- Covers the sloping front panel of a laboratory sampler, carries its name and lets three status lamps show.
- Lies in a recess 353 × 62 mm with R18 corners, 2 mm deep. Datum: the recess's centre.
- The recess's floor already has a clear, unbroken film on it, 0.4 mm thick, which keeps liquid out.
- The lamps are 10 × 7 mm and sit flush behind that film, at x = −138 and y = 15, 0 and −15.
- It is wiped with wet cloths and meets drops of dilute acid.
- 80 a year; the wording may change between batches.

The label has to fill a recess, stand wiping and leave three lamps visible. I take 0.4 mm PET film, which dilute acid does not harm. It is cut by laser, so a change of wording or outline needs no new die.

The outline is 352 × 61 mm with R17.5 corners. That leaves 0.5 mm all round, enough to lay it by hand without it riding up the recess's edge. With the clear film below, the stack is 0.8 mm high and stays 1.2 mm under the surrounding surface, so a cloth does not catch it.

The three windows are 10.6 × 7.6 mm, 0.3 mm clear of each lamp on every side, with 7.4 mm of label between them. They can be plain openings, because the film underneath does the sealing.

The part in OpenSCAD (millimetres):

```openscad
// Label.

$fn = 96;

window = [353, 62];
window_corner = 18;
lamp_x = -138;
lamp_pitch = 15;
lamp_size = [10, 7];
lamps = [for (k = [1, 0, -1]) [lamp_x, k * lamp_pitch]];  // power, ready, error
label_film = 0.4;
eps = 0.01;

module rounded_rectangle(size, r) {
    offset(r = r)
        square([size[0] - 2 * r, size[1] - 2 * r], center = true);
}

module lamp_windows() {
    for (p = lamps)
        translate(p)
            rounded_rectangle([lamp_size[0] + 0.6, lamp_size[1] + 0.6], 0.5);
}

// The clear film in the recess; the label starts from the same outline and thickness
module label_film_blank() {
    linear_extrude(height = label_film)
        rounded_rectangle([window[0] - 1, window[1] - 1], window_corner - 0.5);
}

module label() {
    difference() {
        label_film_blank();
        translate([0, 0, -eps])
            linear_extrude(height = label_film + 2 * eps)
                lamp_windows();
    }
}

label();
```
